Beside the battery at the back of a low robot, a part is needed to carry electronics and support two covers. The datum is the floor under the robot's centre: x left, y rearward, z up.

- The battery is 300 mm wide, centred on x 0, from y 227 to 422 and z 46 to 201. It slides out to the rear.
- Chassis seat at z 46, with M6 threads at x −168, y 255 and 395.
- The rear deck's underside is at z 240.5 and may be pressed with 200 N.
- The rear cover seats at y 428, with M4 screws at x −170, z 78 and 178.
- A servo driver, a resistor and a speaker, 1.1 kg in all, hang on the side away from the battery. Each has two ears 3 mm thick for M4 screws, 152 mm apart on the driver and 108 mm on the other two.
- Cable looms cross above the battery and need tying.

Quantity: 600 a year.

Three neighbours meet this part from three directions: floor, rear and top. One 2 mm DC01 sheet with a flange toward each serves them all, laser-cut, folded and powder-coated.

The wall's inner face stands at x −156, 6 mm from the battery. The units' M4 x 8 screws pass through 3 mm ears and the 2 mm sheet and end 3 mm beyond that face, so a pack that slides askew scrapes on them before it meets the wall. To guide it, a plastic strip 4 mm thick must be glued along the wall from z 120 to 160, between the screws; it leaves the pack 2 mm. The model still lacks this strip. Foot and rear flange both turn outward, away from the battery's path. The foot has two 6.6 mm holes, and the rear flange holds clinch nuts for the cover.

The wall ends at z 198. Only a strip 40 mm wide goes on up to the deck, which leaves the rest open for cables. Its top folds inward over the battery at z 240.5, giving the deck a pad instead of an edge. This pad is short for its strip's sake: it ends at x −142, 15 mm from the middle of the wall's sheet, so 200 N on its inner edge bend the strip with 3000 N mm. Beside the tie hole only 34 mm of the strip's width are left, and the bending stress there is 132 MPa, while DC01 may yield from 140. A pad that went on to x −126 would have a lever of 31 mm, and bring the stress to 273 MPa.

The units' screws also run in clinch nuts. The driver's front nut, at y 246, sits 8 mm from the wall's front edge; an M4 clinch nut needs about 7, or the edge bulges and the nut holds less. That is why the wall starts at y 238: from y 240 it would leave the nut only 6. Two 6 mm holes take the looms' ties.

The model, in CadQuery:

```python
"""Right rear frame."""

import math

import cadquery as cq

SIDES = (1, -1)  # left, right
DECK_Z = 244
DECK_WALL = 3.5
FRAME_TOP = DECK_Z - DECK_WALL
REAR_SEAT_Y, REAR_SCREWS = 428, [(170, 78), (170, 178)]
BAY_Y = 225
BAY_Z = 46
REAR_FRAME_SCREWS = [(168, 255), (168, 395)]
SHEET = 2
CLINCH_D = 5.4
REAR_FRAME_X = 156
DRIVER = (140, 86, 36, 152)
RESISTOR = (96, 30, 18, 108)
SPEAKER = (96, 34, 24, 108)
CLEAR = {3: 3.4, 4: 4.5, 5: 5.5, 6: 6.6, 8: 9, 10: 11}  # ISO 273


def folded(plane, corner, u_end, v_end, t):
    """Section of a bent sheet: its legs run from the outer corner to u_end and v_end; the inside radius is one thickness."""
    u, v = corner
    du, dv = math.copysign(t, u_end - u), math.copysign(t, v_end - v)
    return (
        plane.moveTo(u_end, v)
        .lineTo(u + 2 * du, v)
        .tangentArcPoint((u, v + 2 * dv), relative=False)
        .lineTo(u, v_end)
        .lineTo(u + du, v_end)
        .lineTo(u + du, v + 2 * dv)
        .tangentArcPoint((u + 2 * du, v + dv), relative=False)
        .lineTo(u_end, v + dv)
        .close()
    )


def ears(unit, at):
    """The two holes of a boxed unit."""
    return [(at[0] + s * unit[3] / 2, at[1]) for s in SIDES]


DRIVER_AT, RESISTOR_AT, SPEAKER_AT = (322, 172), (315, 70), (315, 107)
REAR_UNITS = [(DRIVER, DRIVER_AT), (RESISTOR, RESISTOR_AT), (SPEAKER, SPEAKER_AT)]
REAR_WALL_TOP, REAR_PROP_YS = 198, (295, 335)
TIE_D, TIE_HOLES = 6, [(248, 190), (327, 224)]  # the looms that cross over the battery are tied here

x, t = REAR_FRAME_X, SHEET
start, end = BAY_Y + 13, REAR_SEAT_Y - 2 * t - 2  # the driver's front clinch nut needs 7 to the edge

wall = folded(
    cq.Workplane("XZ", origin=(0, start, 0)), (x, BAY_Z), x + 24, REAR_WALL_TOP, t
).extrude(-(end - 8 - start))

# a longer pad would overbend its strip
prop = folded(
    cq.Workplane("XZ", origin=(0, REAR_PROP_YS[0], 0)), (x + t, FRAME_TOP), x - 14, REAR_WALL_TOP - 8, t
).extrude(-(REAR_PROP_YS[1] - REAR_PROP_YS[0]))

flange = folded(
    cq.Workplane("XY", origin=(0, 0, BAY_Z + 12)), (x, REAR_SEAT_Y), x + 24, end - 10, t
).extrude(REAR_WALL_TOP - BAY_Z - 12)

across = cq.Workplane("YZ", origin=(x, 0, 0))
unit_holes = (
    across.pushPoints([p for unit, at in REAR_UNITS for p in ears(unit, at)])
    .circle(CLINCH_D / 2)
    .extrude(t)
)
tie_holes = across.pushPoints(TIE_HOLES).circle(TIE_D / 2).extrude(t)
floor_holes = (
    cq.Workplane("XY", origin=(0, 0, BAY_Z))
    .pushPoints(REAR_FRAME_SCREWS)
    .circle(CLEAR[6] / 2)
    .extrude(t)
)
rear_holes = (
    cq.Workplane("XZ", origin=(0, REAR_SEAT_Y, 0))
    .pushPoints(REAR_SCREWS)
    .circle(CLINCH_D / 2)
    .extrude(t)
)

frame = (
    wall.union(prop)
    .union(flange)
    .cut(unit_holes)
    .cut(tie_holes)
    .cut(floor_holes)
    .cut(rear_holes)
)

result = frame.mirror("YZ")
```
